A robot's battery has to stand above the bolts of its castor. This part carries it there. Datum: the floor frame's top face, at the middle of four M5 studs.
- Studs on 232 mm across × 60 mm along, each with a 6.5 mm base flange, 1 mm high.
- Castor bolts: 30 mm either side, 33 ahead and 47 behind the middle. Heads 18 mm across, up to 9.1 mm high.
- Battery: 200 mm wide, 150 long, 4.6 kg. It slides in level from the rear over a sill 19.2 mm high and must not catch on it.
- A strap over the battery stands on this part beside it, on the same studs. Its walls are 202 mm apart inside.
- Shock: three times the battery's weight, 135 N. Dry inside. 100 a year.

The sill sets the height. With the top at 20 mm the battery comes in 0.8 mm above it. The shape is a low top hat in 2 mm 5052-H32, laser cut and folded four times.

Its underside is then at 18 mm, which leaves 8.9 mm over the castor bolts. The top is 200 mm wide, as wide as the battery, so the walls stand right under the battery's sides and carry the 135 N almost straight down. It also leaves 1 mm to each wall of the strap.

The feet reach out to 254 mm and give the strap a flat seat. Their holes are 7 mm, to clear the studs' base flanges, so the feet lie flat on the frame. At 130 mm long the top supports most of the battery's 150 mm.

CAD program (OpenSCAD, mm):

```openscad
// Battery cradle. It bridges the heads of the castor's bolts, level with the sill of the hatch.

$fn = 96;

SHEET = 2;
BEND = 2;
BATTERY = [200, 150, 92];
CRADLE = [254, 130];
CRADLE_H = 20;
CRADLE_STUDS = [232, 60];
STUD_FLANGE = 1.5;
eps = 0.1;

// clears a weld stud's flange
function over_stud(d) = d + STUD_FLANGE + 0.5;

// The corners of a hole pattern about the origin.
module grid(pitch) {
    for (a = [-1, 1], b = [-1, 1])
        translate([a * pitch[0] / 2, b * pitch[1] / 2])
            children();
}

// The area below the upper face of a sheet that stands on two feet, with its bends.
// It runs past the feet's ends and below the floor by a margin.
module top_hat(half, high, margin = 10) {
    end = CRADLE[0] / 2 + margin;
    offset(r = BEND + SHEET) offset(delta = -BEND - SHEET)
        offset(r = -BEND) offset(delta = BEND)
            polygon([
                [-end, -margin], [-end, SHEET], [-half, SHEET], [-half, high],
                [half, high], [half, SHEET], [end, SHEET], [end, -margin]
            ]);
}

// Section of a bent sheet: the metal lies below the upper face.
module folded(half, high) {
    intersection() {
        difference() {
            top_hat(half, high);
            offset(delta = -SHEET) top_hat(half, high);
        }
        translate([-CRADLE[0] / 2, -1])
            square([CRADLE[0], high + 2]);
    }
}

difference() {
    rotate([90, 0, 0])
        linear_extrude(CRADLE[1], center = true)
            folded(BATTERY[0] / 2, CRADLE_H);
    grid(CRADLE_STUDS)
        translate([0, 0, -eps])
            cylinder(h = SHEET + 2 * eps, d = over_stud(5));
}
```
